- Job: guide one corner of a lifting carriage on a vertical 40 mm shaft.
- Datum: the shaft's axis, at the top face of the lift nut's bridge.
- Holds two ball bushings, 40 × 62 × 80 mm, with their centres at least 100 mm apart. Retaining compound keeps them in their seats.
- Carriage plate, with its shim: vertical face 45 mm from the axis; 11 mm clearance holes at ±29 mm sideways, 25 and 165 mm up.
- Bridge below: 9 mm clearance holes 26 mm from the axis on the side away from the carriage, ±30 mm sideways. It pushes up with 2 kN.
- Carriage moment: 900 N m, in the plane parallel to the carriage plate.
- The block passes through a cover slot 90 mm wide. Behind the slot, the cover's inside slopes in past an outer edge of the block: on the side away from the carriage, it lies 47 mm sideways of the axis at 26 mm out, and 37 mm at 35 mm out. Height up to 200 mm.
- Dry, indoors; 160 a year.

The moment decides the length. With one bushing in each end of a 190 mm block, their centres are 110 mm apart, and each takes 900 / 0.11 = 8.2 kN.

I bore a 62 mm seat, 80 mm deep, from each end. The 45 mm bore between them leaves a 30 mm long shoulder that locates both bushings. The block is 80 mm wide, which leaves 5 mm each side in the slot and 9 mm of wall where the load presses.

It is 6061 bar, sawn and machined, because it travels with the lift. The carriage's M10 threads lie beside the bushings and stop 19 mm deep; the end of the tap drill's hole still leaves about 1.5 mm to the seat. The bridge's M8 threads use the corners, where a round bore leaves metal. The two outer edges are bevelled 9 mm.

The part in build123d (millimetres):

```python
"""Bushing block."""

import math
from functools import cache
from build123d import *

def grid(us, vs):
    return [(u, v) for u in us for v in vs]


GUIDE_X = 426
GUIDE_D = 40
BLOCK_Z = (-215, -25)
BLOCK_FACE = 381
BLOCK_W = 80
BUSHING = (62, 80)
BLOCK_SCREWS = grid((-29, 29), (-190, -50))
BRIDGE_SCREWS = [(26, -30), (26, 30)]


def rim(corners, inset=0.0):
    """The outline through corners (u, v, radius), each side moved inward by inset (one number, or one for each side)."""
    n = len(corners)
    insets = inset if isinstance(inset, list) else [inset] * n
    points = [Vector(c[0], c[1]) for c in corners]
    ways = [(points[(k + 1) % n] - points[k]).normalized() for k in range(n)]
    arcs = []
    for k, corner in enumerate(corners):
        a, b = ways[k - 1], ways[k]
        turn = math.atan2(a.cross(b).Z, a.dot(b))
        at = points[k] + (b * insets[k - 1] - a * insets[k]) / math.sin(turn)
        r = corner[2] if len(corner) > 2 else 0
        if r and not isinstance(inset, list):
            r = max(r - math.copysign(1, turn) * inset, 0.5)
        run = r * math.tan(abs(turn) / 2)
        arcs.append((at - a * run, at + (b - a).normalized() * r * (1 / math.cos(turn / 2) - 1), at + b * run, r))
    edges = []
    for k, (start, middle, end, r) in enumerate(arcs):
        if r:
            edges.append(Edge.make_three_point_arc(start, middle, end))
        line = arcs[(k + 1) % n][0] - end
        if line.dot(ways[k]) < -1e-6:
            raise ValueError(f"the radii at {corners[k]} leave no straight side")
        if line.length > 1e-6:
            edges.append(Edge.make_line(end, end + line))
    return Wire(edges)


def outline(corners, inset=0.0):
    return Face(rim(corners, inset))


def at_x(x, way=1):
    """The plane x, with u = y and v = z (way -1: it faces -x, and v = -z)."""
    return Plane((x, 0, 0), (0, 1, 0), (way, 0, 0))


def at_z(z):
    return Plane((0, 0, z))


PITCH = {3: 0.5, 4: 0.7, 5: 0.8, 6: 1, 8: 1.25, 10: 1.5, 12: 1.75}
FAR = 3000
DOWN = (Align.CENTER, Align.CENTER, Align.MAX)


def holes(plane, points, d, depth=None):
    """Holes right through, or blind below the plane."""
    with Locations(*[plane.offset(0 if depth else FAR / 2).location * Pos(*p) for p in points]):
        Cylinder(d / 2, depth or FAR, align=DOWN, mode=Mode.SUBTRACT)


def tapped(plane, points, size, depth):
    """Blind threads, with the tap drill's room under them."""
    holes(plane, points, size, depth)
    holes(plane, points, round(size - PITCH[size], 1), depth + math.ceil(3 * PITCH[size]))


def facing(origin, z, x):
    return Plane(origin, x, z)


BLOCK_SECTION = [(BLOCK_FACE - GUIDE_X + u, v - BLOCK_W / 2) for u, v in ((0, 0), (BLOCK_W - 9, 0), (BLOCK_W, 9), (BLOCK_W, BLOCK_W - 9), (BLOCK_W - 9, BLOCK_W), (0, BLOCK_W))]  # bevelled under the cover


@cache
def make_bushing_block():
    """A 40x62x80 ball bushing sits on a shoulder in each end; the screws pass beside them.
    The origin is on the shaft's axis, 215 above the top face of the bridge; +x points away from the carriage."""
    face, under = BLOCK_FACE - GUIDE_X, facing((0, 0, BLOCK_Z[0]), (0, 0, -1), (1, 0, 0))
    with BuildPart() as part:
        extrude(at_z(BLOCK_Z[0]) * outline(BLOCK_SECTION), amount=BLOCK_Z[1] - BLOCK_Z[0])
        holes(Plane.XY, [(0, 0)], GUIDE_D + 5)
        for end in (at_z(BLOCK_Z[1]), under):
            holes(end, [(0, 0)], *BUSHING)
        tapped(at_x(face, -1), [(u, -v) for u, v in BLOCK_SCREWS], 10, 19)
        tapped(under, BRIDGE_SCREWS, 8, 17)
    return part.part


result = make_bushing_block()
```
